We need a support that ties a handle upright to the side of a powder hopper, one on each side of the machine, 3,000 a year in all.

Datum: the M8 bolt through the upright, x forward, z up. The upright is a 25.4 mm tube leaning back 19.5°. Its outer face is flush with the hopper's side, so both lie in one plane. Two M6 screws fix the support to the hopper at (312, 28) and (347, -35). The hopper's rear edge leans 25° from upright and passes 28 mm behind the upper screw.

When the user tips the full machine, the upright pulls the bolt with 240 N, rearward and 19.5° downward. On the right side a tray 244 mm long and 74 mm high is welded to the outer face, between the bolt and the screws. Nothing may project behind the tube, where the user's shins are. It lives outdoors.

Both mating faces lie in one plane, so a flat plate does the job with no bends, and one blank serves left and right. I cut it by laser from 2 mm DC01 and powder coat it.

The 240 N pull gives about 27 N m at the screws. The plate is 101 mm high, which keeps that near 8 MPa, and the height also backs the whole tray. The front edge runs parallel to the hopper's rear edge, about 41 mm inside it, so both screws have steel all round. Corners are rounded to 7 mm.

The rear edge follows the tube's lean and stays within its width, clear of shins. The price is that only 3 mm of steel stands behind the 9 mm bolt hole. I estimate 85 MPa there, to be tested; it is the first place to look for cracks.

There are two more holes, 6 and 3 mm.

The model, in CadQuery:

```python
"""Wing: the support, drawn flat about the M8 bolt through the upright, with x forward and y up (the brief's z)."""

from math import cos, radians, sin
import cadquery as cq

PLATE = 2
CLEAR = {4: 4.5, 5: 5.5, 6: 6.6, 8: 9}  # clearance holes
AXLE_Z = 127
WING_OUTLINE = [(-477, 384), (-415, 409), (-141, 409), (-94, 308), (-450, 308)]
WING_SCREWS = [(-147, 385), (-112, 322)]
WING_HOLES = [(-404, 393, 6), (-377, 385, 3)]
LEAN = 19.5
FOOT_X = -378
KNOB_AT = 244


def polar(r, angle, centre=(0, 0)):
    return centre[0] + r * cos(radians(angle)), centre[1] + r * sin(radians(angle))


def on_post(at):
    return polar(at, 90 + LEAN, (FOOT_X, AXLE_Z))


x0, z0 = on_post(KNOB_AT)
wing = (
    cq.Workplane("XY")
    .polyline([(x - x0, z - z0) for x, z in WING_OUTLINE[::-1]])
    .close()
    .extrude(PLATE)
    .edges("|Z")
    .fillet(7)
)
wing = wing.cut(cq.Workplane("XY").circle(CLEAR[8] / 2).extrude(PLATE))
for x, z, d in [*WING_HOLES, *((x, z, CLEAR[6]) for x, z in WING_SCREWS)]:
    wing = wing.cut(
        cq.Workplane("XY").moveTo(x - x0, z - z0).circle(d / 2).extrude(PLATE)
    )

result = wing
```
